Two upright legs of 60 mm square tube, with axes 840 mm apart, must be tied together near mid-height while a gantry is set up, and stay tied afterwards. Each leg offers one M5 thread in its front face, 246 mm above the base and 10 mm outside the leg's axis, so the threads are 860 mm apart. That distance can be out by 3 mm until the machine has been squared, and the tie must then be clamped as it stands. Fitters grasp it when they shift the gantry: allow 500 N at mid-span, up, down or level. It may stand 60 mm in front of the legs and 5 mm past their outer faces. The yearly need is 150.

The level pull decides the section, since a flat bar lying against the legs is weakest that way. 500 N in the middle of 860 mm gives 108 N m. A 40 × 12 mm bar has 960 mm³ and sees 112 MPa, about half the yield of S235. At 8 mm thick it would reach 252 MPa and bend for good.

Bright flat bar comes in this section, so the tie is only sawn to 900 mm, flush with the legs' outer faces, and slotted. Each slot is 17 × 6 mm and lies along the bar, 430 mm from the middle. An M5 screw can move 6 mm either way in it, twice the stated error, while the narrow width holds the tie's height within 0.5 mm. Powder coating finishes it.

CAD program (FreeCAD, mm):

```python
"""Lower tie. The origin is midway between the legs, on their front faces, 246 above the base; x runs along the bar, y points up and z forward, away from the legs."""

import FreeCAD as App
import Part
from FreeCAD import Vector


def both(half):
    return (-half, half)


def slot(x, y, length, width, depth):
    """A slot along x, centred on (x, y), from z = 0 up to depth."""
    r = width / 2
    h = length / 2 - r
    wire = Part.Wire([
        Part.LineSegment(Vector(x - h, y - r, 0), Vector(x + h, y - r, 0)).toShape(),
        Part.Arc(Vector(x + h, y - r, 0), Vector(x + h + r, y, 0), Vector(x + h, y + r, 0)).toShape(),
        Part.LineSegment(Vector(x + h, y + r, 0), Vector(x - h, y + r, 0)).toShape(),
        Part.Arc(Vector(x - h, y + r, 0), Vector(x - h - r, y, 0), Vector(x - h, y - r, 0)).toShape(),
    ])
    return Part.Face(wire).extrude(Vector(0, 0, depth))


LEG = 60
LEG_X = 420
TIE_H = 40
TIE_T = 12
TIE_HALF = LEG_X + LEG // 2
TIE_SLOT_X = 430

tie = Part.makeBox(2 * TIE_HALF, TIE_H, TIE_T, Vector(-TIE_HALF, -TIE_H / 2, 0))
for x in both(TIE_SLOT_X):
    tie = tie.cut(slot(x, 0, 17, 6, TIE_T))

result = tie
Part.show(result)
```
